A robot's flank has an oval service port where staff plug in a charger and turn a key. Something must hold both fittings behind the skin and carry the port's door.

Origin: the port's centre on the skin's outer face; u along the port, v up.
- The skin is 3 mm thick and leans 6° inward toward its top; its opening is 122 x 62 mm with round ends.
- The door is 3 mm thick, 0.8 mm smaller all round, and must lie flush. One captive M4 screw holds it at v = -14, with a retaining washer 9 mm across and 0.8 thick behind. A fingernail lifts it at v = -21. It hangs on a 1.5 mm cord when off.
- Charging socket and key switch: 22.3 mm holes, heads 30 mm across. The switch stands 18 mm proud.
- A seal stands 68 mm from the centre at one end, and a ledge 41 mm below.
- Plugging in pushes with about 100 N.
- Rain may enter, and what runs into the body drains below; 100 a year.

One piece has to be tray, door frame and screw post. At 100 a year that is a job for sintered PA12, which stands water and takes a melted-in thread insert.

A flange, 134 x 74 mm, is bonded behind the skin and overlaps the opening by 6 mm all round. Its bond of about 2,000 mm² takes the 100 N push of the plug at 0.05 MPa on average. The socket sits 28 mm off centre, so the end nearest to it sees about 0.1 MPa, still little for an adhesive. The tray's 3 mm wall ends level with the skin's back, so the door rests on it and lies flush.

The floor is 30 mm down. The 18 mm switch stays 9 mm clear of the closed door. Both 22.3 mm holes are at u = ±28, v = 4, so the 30 mm heads clear each other and the post between them.

The post has a 5 mm bore at v = -14 for the M4 insert, with a shallow recess for the retaining washer. A 3 mm deep notch below gives the fingernail room. The cord is knotted behind a 2.5 mm hole in the floor.

The skin's lean puts the floor 27 x sin 6° = 2.8 mm lower than the mouth, and without a drain rain would stand that deep on each side of the post. So the lower wall has two slots, 10 x 5 mm, right against the floor at u = ±20, and the water falls through them into the body, which drains below. A round hole would touch the lowest corner at one point only; a slot opens it over 10 mm.

The part in CadQuery (millimetres):

```python
"""Port well. Behind the oval door: holds the charging socket and the main switch."""

import cadquery as cq

WALL = 3  # of the skin, and of the tray's floor
BUTTON_HOLE = 22.3  # IEC 60947-5-1
PORT_L = 122
PORT_H = 62
DOOR_SCREW_V, DOOR_NOTCH_V, DOOR_NOTCH_W = -14, -21, 9
DOOR_RETAINER, TETHER_U = (4, 9, 0.8), 48
WELL_DEPTH, SOCKET_U = 30, 28
DRAIN_U, DRAIN_L, DRAIN_H = 20, 10, 5  # a slot on each side of the post

BOTH = (1, -1)


def stadium(length, width, depth, top=0):
    """A slot-shaped block, down from top."""
    return cq.Workplane("XY", origin=(0, 0, top)).slot2D(length, width).extrude(-depth)


def oblong(width, length, radius, depth, y, top):
    """A block with rounded corners, down from top."""
    return (
        cq.Workplane("XY", origin=(0, y, top - depth))
        .box(width, length, depth, centered=(True, True, False))
        .edges("|Z")
        .fillet(radius)
    )


def holes(places, diameter, depth, top):
    """Cutters for a hole down from each place."""
    return cq.Workplane("XY", origin=(0, 0, top)).pushPoints(places).circle(diameter / 2).extrude(-depth)


WELL_SOCKETS = [(i * SOCKET_U, 4) for i in BOTH]

well = (
    stadium(PORT_L + 12, PORT_H + 12, 2, -WALL)
    .union(stadium(PORT_L - 4, PORT_H - 4, WELL_DEPTH, -WALL))
    .cut(stadium(PORT_L - 10, PORT_H - 10, WELL_DEPTH))
    .union(oblong(14, 21, 4, WELL_DEPTH, DOOR_SCREW_V - 4, -WALL))
    .cut(oblong(DOOR_NOTCH_W + 1, 11, 2, 3, DOOR_NOTCH_V - 4, -WALL))  # room for the nail
    .cut(holes([(0, DOOR_SCREW_V)], DOOR_RETAINER[1] + 1, DOOR_RETAINER[2], -WALL))
    .cut(holes([(0, DOOR_SCREW_V)], 5, 10, -WALL))
    .cut(holes([(TETHER_U, 0)], 2.5, WALL, -WELL_DEPTH))
    .cut(holes(WELL_SOCKETS, BUTTON_HOLE, WALL, -WELL_DEPTH))
)

# rain gathers against the floor, as the skin leans
drains = (
    cq.Workplane("XY", origin=(0, 5 - (PORT_H + WALL) / 2, DRAIN_H / 2 - WELL_DEPTH))
    .pushPoints([(i * DRAIN_U, 0) for i in BOTH])
    .box(DRAIN_L, WALL + 2, DRAIN_H)
)

result = well.cut(drains)
```
